- Sound-absorbing lining for the front end panel of a generator set's canopy, in the strip behind the exhaust silencer. The set may give 75 dB(A) at 7 m.
- Datum: the panel's middle, counted toward the silencer, and its lower edge.
- Sideways, a sound trap's wall stands at 102 mm and a corner strip begins at 428 mm. The trap draws air through windows in that wall, which start 20 mm off the panel; keep 30 mm clear beside it.
- In height, the panel's flanges leave 2 to 1,298 mm.
- The lagged silencer stands 94 mm from the panel's inner face, between 40 and 840 mm up. Leave 50 mm there for air.
- From the silencer's top its bare tail pipe, 102 mm across, rises past the panel's upper edge. Its axis is 290 mm from the datum, and its wall 157 mm from the panel's inner face.
- Hot air from the radiator passes. Allow 150 °C at the lining's face, an estimate still to be measured.
- It carries only its own weight, with shaking.
- 300 a year.

Heat decides the material. Ordinary polyurethane foam would not last at 150 °C, so this lining is foil-faced melamine foam, good to 200 °C. The bare tail pipe passes 157 - 40 = 117 mm from the lining's face, so the 150 °C must be measured there too, at full load.

It is a plain slab, 285 x 1,214 x 40 mm, sawn to length from a strip and glued to the panel by its flat back. Nothing passes through it, so it needs no cut-outs.

At 40 mm thick it leaves 54 mm to the silencer's lagging. That thickness is a quarter wave at 343 / (4 x 0.04) = 2,100 Hz, so it works best on the higher engine and fan noise.

Sideways it runs from 138 to 423 mm. The inner edge stays 36 mm off the sound trap, because foam against that wall would cover the first part of the air windows. The outer edge stops 5 mm before the corner strip. In height it runs from 50 to 1,264 mm, clear of both flanges.

CAD program (CadQuery, mm):

```python
"""End lining.

x = 0 is the panel's middle, and the silencer lies toward -x; z = 0 is the panel's lower edge.
y = 0 is the middle of the lining's thickness.
"""

import cadquery as cq

WIDTH = 1100
SIDE_Y = WIDTH / 2
WALL_H = 1300
SHEET = 2
RELIEF = 2 * SHEET + 1  # the lining stops this short of the corner strip
FLANGE = 50
STRIP_W = 72
LINING_T = 40
LINING_MARGIN = 36
LINING_FOOT = 50
END_OUTLET_X = 158
END_OUTLET_W = 520


def wall_lining(x0, x1):
    height = WALL_H - LINING_MARGIN - LINING_FOOT
    return (
        cq.Workplane("XY", origin=(x0, 0, LINING_FOOT))
        .box(x1 - x0, LINING_T, height, centered=(False, True, False))
    )


result = wall_lining(FLANGE + STRIP_W + RELIEF - SIDE_Y, END_OUTLET_X - END_OUTLET_W / 2 - LINING_MARGIN)
```
